We need the upper body cover of a small camera drone, 60,000 a year, for dry weather. All positions are from the craft's centre: x left, y aft, z above ground, in mm.
- It sits on a deck at z 37, y −87 to 62, 69 wide at the head. The deck's locating lip is 0.7 high and stands 1.2 inside the outline.
- Six 1.7 screws come from below at (±28, −62), (±28.3, −27.5) and (±19.8, 46). The deck has 3.8 recesses there, floor z 36.2; screw tips reach z 39.8.
- A satellite receiver, 18.2 square and 6.3 high, at (0, −21), faces the sky. Its lead leaves forward.
- A removable hatch, 23 x 25, covers it, held by a 1.4 screw at (0, −7.7).
- A power button, 7.8 across with a 10.2 flange, stands at (0, 18) on a switch whose top is at z 44.8.
- Rotor tips sweep 65.6 round (±89.5, −92) at z 44.6.

Stay below z 60.

Two things pull the roof in opposite directions. The receiver wants to sit high, and the blade tips want the front corners low. I raise a spine along the middle to z 55 and let the flanks fall beside it. Where the tips cross the head the roof is near z 41, about 3 mm under them.

The receiver lies in a well 18.5 mm square with its floor at z 46, just under the hatch. The hatch rests on a ledge at z 52 with a 0.2 mm gap round it. A slot at the front of the well takes the hatch's tongue and lets the lead out. The button rises through a collar that ends at z 50.8 and traps its flange.

The six screw bosses reach 0.8 mm into the deck's recesses and so locate the shell as well. The rear four are tied by ribs.

The shell is injection moulded in ABS with a 1.0 mm wall, which also lets the satellite signal through. Its outer sides lean 4°. The room of the well, the hatch's recess, the pilot of its screw and the button's hole open upward and draw with the cavity; everything else inside draws downward with the core.

CAD program (FreeCAD, mm):

```python
"""Top shell."""

import math
import FreeCAD as App
import Part
from FreeCAD import Vector

WALL = 1.0
DRAFT = 1.5
PIN_DRAFT = 0.6  # on posts, ribs and cores
PLAY = 0.2
STUB_Z = 20.5  # foot of the solids that shape the roof, well below the shell
SEAM_Z = 34  # between lower shell and deck
DECK_Z = 37
NOSE_Y = -86.8
HEAD = [(0, NOSE_Y, 200), (21.1, -86.2, 1.5), (30.1, -75, 3), (31.8, -69, 6), (34, -45, 150), (34.7, -25.3, 1.5)]
HULL = [*HEAD, (25.4, -16.4, 7), (23.6, 22, 300), (22.4, 49.5, 5), (18.9, 55.5, 2), (17.7, 60.2, 1.5), (0, 61.6, 100)]
HULL_DRAFT = 4
SPINE = [(0, -92), (17.6, -92), (19.9, -50, 200), (20.3, -9, 40), (13.4, 35, 40), (11.4, 44.3, 4.5), (0, 44.9, 60)]
SPINE_Z, SPINE_DRAFT = 50, 15  # the height at which that outline holds
CROWN = [(-88, 43.5, 2.2, 0.9), (-71, 48.8, 2.6, 0.8), (-54, 52.4, 3, 0.3), (-37, 54.4, 3.2, 0), (-20, 55, 3.3, 0),
         (-3, 54.7, 3.3, 0), (14, 53.8, 3.3, 0), (31, 52.3, 3.3, 0), (48, 50.2, 3.3, 0)]
FLANK = [(-88, 19, 40.4, 7), (-71, 19, 45.1, 8), (-54, 19, 48.4, 8.5), (-37, 19, 50.2, 9), (-20, 19, 50.7, 9.5),
         (-3, 17.7, 50.9, 10), (14, 15.3, 50.7, 10), (31, 12.7, 49.7, 9.5), (48, 9.5, 46.8, 8), (65, 7, 39, 2.5)]
HATCH_W, HATCH_FRONT, HATCH_REAR, HATCH_Z = 23, -33.1, -8, 52
HATCH_GAP, EAR_R, HATCH_SCREW_Y, HATCH_SCREW_Z = 0.2, 3, -7.7, 53.3
TONGUE_W, TONGUE_L, TONGUE_T = 6, 1.6, 1.2
WELL, WELL_Y, WELL_Z = 18.5, -21, 46
BUTTON_D = 7.8
BUTTON_Y = 18
COLLAR_Z = 50.8
SMALL_PILOT = 1.1
SMALL_BOSS = 3.2
LARGE_PILOT = 1.3
LARGE_BOSS = 3.6
SHELL_SCREWS = [(28, -62, 40.6), (28.3, -27.5, 44.6), (19.8, 46, 40.6)]  # x, y, top of the pilot
SPIGOT = 0.8


def slope(angle):
    return math.tan(math.radians(angle))


def whole(half):
    """An outline from its left half."""
    return [*half, *[(-c[0], *c[1:]) for c in reversed(half) if c[0]]]


def pairs(places):
    return [(side * p[0], *p[1:]) for p in places for side in (1, -1)]


def oblong(x0, x1, y0, y1, radius=None):
    return [(x, y, radius) if radius else (x, y) for x, y in ((x0, y0), (x1, y0), (x1, y1), (x0, y1))]


def patch(x, y, width, length, radius=None):
    return oblong(x - width / 2, x + width / 2, y - length / 2, y + length / 2, radius)


def outline(corners, z=0, inset=0):
    """A closed line at height z, anticlockwise through the corners, moved inward by inset."""
    bends = []
    for before, here, after in zip(corners[-1:] + corners[:-1], corners, corners[1:] + corners[:1]):
        point = Vector(*here[:2], z)
        come, go = (point - Vector(*before[:2], z)).normalize(), (Vector(*after[:2], z) - point).normalize()
        turn = math.atan2(come.cross(go).z, come.dot(go))
        if abs(turn) < 1e-6:
            continue
        inward = Vector(0, 0, 1).cross(come + go).normalize()
        point = point + inward * (inset / math.cos(turn / 2))
        radius = max(here[2] - math.copysign(1, turn) * inset, 0.3) if len(here) > 2 else 0
        run, rise = radius * math.tan(abs(turn) / 2), radius / math.cos(turn / 2) - radius
        bends.append((point - come * run, point + inward * math.copysign(rise, turn), point + go * run))
    edges = []
    for bend, following in zip(bends, bends[1:] + bends[:1]):
        if (bend[0] - bend[2]).Length > 1e-6:
            edges.append(Part.Arc(*bend).toShape())
        if (bend[2] - following[0]).Length > 1e-6:
            edges.append(Part.LineSegment(bend[2], following[0]).toShape())
    return Part.Wire(edges)


def tiers(corners, *levels):
    """A solid through that outline at each (z, inset)."""
    return Part.makeLoft([outline(corners, z, inset) for z, inset in sorted(levels)], True, True)


def rib(corners, foot, tip, draft=PIN_DRAFT, inset=0):
    """The outline at foot, narrowing toward tip; a negative draft widens it."""
    return tiers(corners, (foot, inset), (tip, inset + abs(tip - foot) * slope(draft)))


def pin(at, d, foot, tip, draft=PIN_DRAFT):
    """A round post or core of diameter d at foot, narrowing toward tip."""
    height = abs(tip - foot)
    base, axis = Vector(*at[:2], foot), Vector(0, 0, math.copysign(1, tip - foot))
    if not draft:
        return Part.makeCylinder(d / 2, height, base, axis)
    return Part.makeCone(d / 2, d / 2 - height * slope(draft), height, base, axis)


def sides(*solids):
    return [*solids, *[s.mirror(Vector(0, 0, 0), Vector(1, 0, 0)) for s in solids]]


def spline(points):
    curve = Part.BSplineCurve()
    curve.interpolate(points)
    return curve.toShape()


def crown(lower=0):
    """All that lies under the top of the spine."""
    sections = []
    for y, top, fall, scoop in CROWN:
        half = [(x, top - lower - fall * (x / 20) ** 2 - scoop * share) for x, share in ((7, 0.25), (14, 1), (20, 0), (27, 0))]
        arc = [Vector(x, y, z) for x, z in [*[(-x, z) for x, z in reversed(half)], (0, top - lower), *half]]
        rest = Part.makePolygon([arc[-1], Vector(arc[-1].x, y, STUB_Z), Vector(arc[0].x, y, STUB_Z), arc[0]])
        sections.append(Part.Wire([spline(arc), *rest.Edges]))
    return Part.makeLoft(sections, True, False, False, 8)


def flanks(lower=0):
    """All that lies under the sloping flanks."""
    sections = []
    for y, foot, top, fall in FLANK:
        run = [Vector(foot + 16 * t, y, top - lower - fall * t * (0.85 + 0.15 * t)) for t in (0, 0.6, 1.25)]
        back = [Vector(-p.x, y, p.z) for p in reversed(run)]
        rest = Part.makePolygon([run[-1], Vector(run[-1].x, y, STUB_Z), Vector(back[0].x, y, STUB_Z), back[0]])
        sections.append(Part.Wire([Part.LineSegment(back[-1], run[0]).toShape(), spline(run), *rest.Edges, spline(back)]))
    return Part.makeLoft(sections, True, False, False, 8)


def top_skin(wall=0):
    """The top shell's body; with wall, the room under it."""
    lean, past = slope(SPINE_DRAFT), 2 * wall
    spine = tiers(whole(SPINE), (SEAM_Z, wall + (SEAM_Z - SPINE_Z) * lean), (SPINE_Z + 6, wall + 6 * lean))
    spine = spine.common(crown(wall * 1.03))
    hull = rib(whole(HULL), DECK_Z - past, SPINE_Z + 6, HULL_DRAFT, wall - past * slope(HULL_DRAFT))
    return flanks(wall * 1.14).fuse(spine).common(hull)


def hatch_plan(grow, foot, tip):
    """The hatch's outline with its ear, grown all round."""
    plate = rib(oblong(-HATCH_W / 2, HATCH_W / 2, HATCH_FRONT, HATCH_REAR, 1), foot, tip, 0, -grow)
    return plate.fuse(pin((0, HATCH_SCREW_Y), 2 * (EAR_R + grow), foot, tip, 0))


def top_openings():
    """The hatch's recess, the receiver's well, the pilot of the hatch screw and the button's hole."""
    return [hatch_plan(HATCH_GAP, HATCH_Z, SPINE_Z + 7), rib(patch(0, WELL_Y, WELL, WELL, 0.5), WELL_Z, HATCH_Z + 1, -DRAFT),
            pin((0, HATCH_SCREW_Y), SMALL_PILOT, HATCH_Z + 1, HATCH_SCREW_Z - 5.7, 0),
            pin((0, BUTTON_Y), BUTTON_D + 3 * PLAY, COLLAR_Z, SPINE_Z + 7, -DRAFT)]


def tongue_gap():
    """Room for the hatch's tongue; the receiver's lead leaves the well here too."""
    gap = oblong(-TONGUE_W / 2 - 0.4, TONGUE_W / 2 + 0.4, HATCH_FRONT - TONGUE_L - 1, WELL_Y - WELL / 2 + 0.5)
    return rib(gap, HATCH_Z + TONGUE_T + PLAY, DECK_Z, -DRAFT)


def top_fittings():
    """What hangs under the top shell: the well, the button's collar and the screw bosses."""
    well = rib(patch(0, WELL_Y, WELL + 2 * WALL, WELL + 2 * WALL, 1.5), WELL_Z - WALL, HATCH_Z, -DRAFT)
    return well.fuse([
        hatch_plan(HATCH_GAP + WALL, HATCH_Z - WALL, SPINE_Z + 7),
        rib(patch(0, HATCH_SCREW_Y - 2.3, SMALL_BOSS, SMALL_BOSS + 4.6, SMALL_BOSS / 2), HATCH_SCREW_Z - 6.7, HATCH_Z, -DRAFT),
        pin((0, BUTTON_Y), BUTTON_D + 3 * PLAY + 2 * WALL, COLLAR_Z, SPINE_Z + 7, -DRAFT),
        *[pin(at, LARGE_BOSS, DECK_Z - SPIGOT, SPINE_Z + 3, -PIN_DRAFT) for at in pairs(SHELL_SCREWS)],
        *sides(*[rib(oblong(x + 1.2, x + 8, y - WALL / 2, y + WALL / 2), DECK_Z + 1.2, SPINE_Z, -PIN_DRAFT) for x, y, _ in SHELL_SCREWS[1:]]),
    ])


def make_top_shell():
    inside = top_fittings().common(top_skin(WALL * 0.7))
    shell = top_skin().cut(top_skin(WALL))
    shell = shell.fuse(inside)
    shell = shell.cut([*top_openings(), tongue_gap()])
    shell = shell.cut([pin((x, y), LARGE_PILOT, DECK_Z - SPIGOT, top, 0) for x, y, top in pairs(SHELL_SCREWS)])
    return shell.removeSplitter()


result = make_top_shell()
Part.show(result)
```
